Six glass separating funnels hang in a row from this plate, in front of a machine's case. x runs from the machine's middle, y from its front, z from the bench.

- The funnels stand at y 105, x ±76, ±228 and ±380. Each hangs in a rubber ring with an 84 mm neck and a bead that snaps in from above.
- The rings rest at z 463.
- Each position carries 30 N.
- The case's wall is at y 230. Four M4 screws come through it from behind at x ±70 and ±210, z 445, with no access from the front.
- Side brackets leave 878 mm between them and carry the ends from z 428.
- A separate upright rim will be joined under the front and end edges.
- People reach past the front corners all day, and solvent drips on the plate.
- 120 a year.

The row needs a flat plate with six 84 mm holes, so I cut it by laser from 1.5 mm DC01 steel, fold its rear edge, and powder coat it once the rim is welded on.

The weakest place is the 68 mm of metal between two holes. With 30 N at each position, spanning from the front rim to the wall, the moment there is 30 × 79 × 125/204 = 1,450 N mm. On 25.5 mm³ that is 57 MPa, well under the steel's yield of at least 140 MPa. At 1 mm it would be 128 MPa, with almost nothing in hand.

The plate is 876 mm wide, which leaves 1 mm at each bracket. Its front edge is at y 26, so 37 mm of metal remains in front of the holes, and the front corners have a 15 mm radius. At the rear a 35 mm flange turns down against the wall. It has holes for four press-in M4 nuts, because the screws are driven from inside the case.

CAD program (CadQuery, mm):

```python
"""Shelf."""

import cadquery as cq

THIN, THICK = 1, 1.5  # the case's wall; this plate, which is bent at an inside radius of its thickness
WALL_Y = 230
CLINCH_M4 = 5.4
PITCH, ROW_Y = 152, 105
ROW_X = [(k - 2.5) * PITCH for k in range(6)]
SHELF_W, SHELF_Y, SHELF_TOP, SHELF_H, SHELF_R = 876, 26, 463, 35, 15
SHELF_LOW = SHELF_TOP - SHELF_H
SHELF_SCREW_X = (-210, -70, 70, 210)
SHELF_SCREW_Z = 445
SEAT_HOLE = 84

back = WALL_Y - 3 * THICK
bend = 2 * THICK  # outside radius

plate = (
    cq.Workplane("XY", origin=(0, (SHELF_Y + back) / 2, SHELF_TOP - THICK))
    .rect(SHELF_W, back - SHELF_Y)
    .extrude(THICK)
    .edges("|Z and <Y")
    .fillet(SHELF_R)
    .faces(">Z")
    .workplane(origin=(0, 0, SHELF_TOP))
    .pushPoints([(x, ROW_Y) for x in ROW_X])
    .hole(SEAT_HOLE)
)

flange = (
    cq.Workplane("YZ")
    .moveTo(WALL_Y, SHELF_LOW)
    .lineTo(WALL_Y, SHELF_TOP - bend)
    .tangentArcPoint((WALL_Y - bend, SHELF_TOP), relative=False)
    .lineTo(back - 1, SHELF_TOP)
    .lineTo(back - 1, SHELF_TOP - THICK)
    .lineTo(WALL_Y - bend, SHELF_TOP - THICK)
    .tangentArcPoint((WALL_Y - THICK, SHELF_TOP - bend), relative=False)
    .lineTo(WALL_Y - THICK, SHELF_LOW)
    .close()
    .extrude(SHELF_W / 2 - 8, both=True)
)

screw_holes = (
    cq.Workplane("XZ", origin=(0, WALL_Y + THIN, 0))
    .pushPoints([(x, SHELF_SCREW_Z) for x in SHELF_SCREW_X])
    .circle(CLINCH_M4 / 2)
    .extrude(2 * THICK)
)

result = plate.union(flange).cut(screw_holes)
```
